- Two of these form a fork that holds one of the two hinge pins of a snow plough's push frame.
- Datum: the hinge pin's axis. The pin is 12 mm thick.
- The frame's front cross member is a 25 mm square steel tube with 3 mm corner radii. Its front face lies 61 mm behind the axis and its top 10 mm above it.
- Between the two pieces of a fork turns a boss 22 mm in diameter and 40 mm long over its bush flanges. It swings about 29°.
- Worst load on one fork, with the lift actuator stalled and the blade jammed at one end: 1.3 kN vertical and 0.3 kN fore and aft.
- The axis is 105 mm above the ground; keep 80 mm clear.
- Wet snow and grit.
- 1,200 a year.

Each lug takes half the fork's load: 650 N upright, 61 mm ahead of the tube. A flat plate on edge is stiff in that direction, so I cut it from 3 mm S235 by laser. It needs no bend and welds readily to the tube.

At the tube's face the plate is about 30 mm high. Its section modulus is 3 × 30² / 6 = 450 mm³, and the stress 650 × 61 / 450 = 88 MPa.

The rear edge is a hook. It bears on the tube's front face and reaches 20 mm over its top, so the tube itself sets the pin's height and distance before welding. The edge against the tube's face stops 3 mm above the tube's underside, clear of the corner radius.

The pin's hole is 12.3 mm. The nose round it is 32 mm high with 14 mm corners, which keeps its lowest point 89 mm above the ground.

CAD program (CadQuery, mm):

```python
"""Pivot lug. Hooks over the front cross member. Origin on the lift axis."""

import cadquery as cq

TUBE = 25
TUBE_R = 3
FLOOR_Z = 115
FRAME_END = 425
BEAM_Y = -486
PLATE_T = 3
PIVOT = (BEAM_Y, 105)
PIVOT_D = 12

face, top, half = -FRAME_END - PIVOT[0], FLOOR_Z - PIVOT[1], 16
shape = (
    cq.Sketch()
    .polygon([
        (face, top - TUBE + TUBE_R),
        (face, top),
        (face + 20, top),
        (face + 16, top + 9),
        (-half, half),
        (-half, -half),
        (face, top - TUBE + TUBE_R),
    ])
    .vertices(">Y")
    .fillet(4)
    .reset()
    .vertices("<X")
    .fillet(half - 2)
    .reset()
)

result = (
    cq.Workplane("XY")
    .placeSketch(shape)
    .extrude(PLATE_T)
    .faces(">Z")
    .workplane(origin=(0, 0, 0))
    .hole(PIVOT_D + 0.3)
)
```
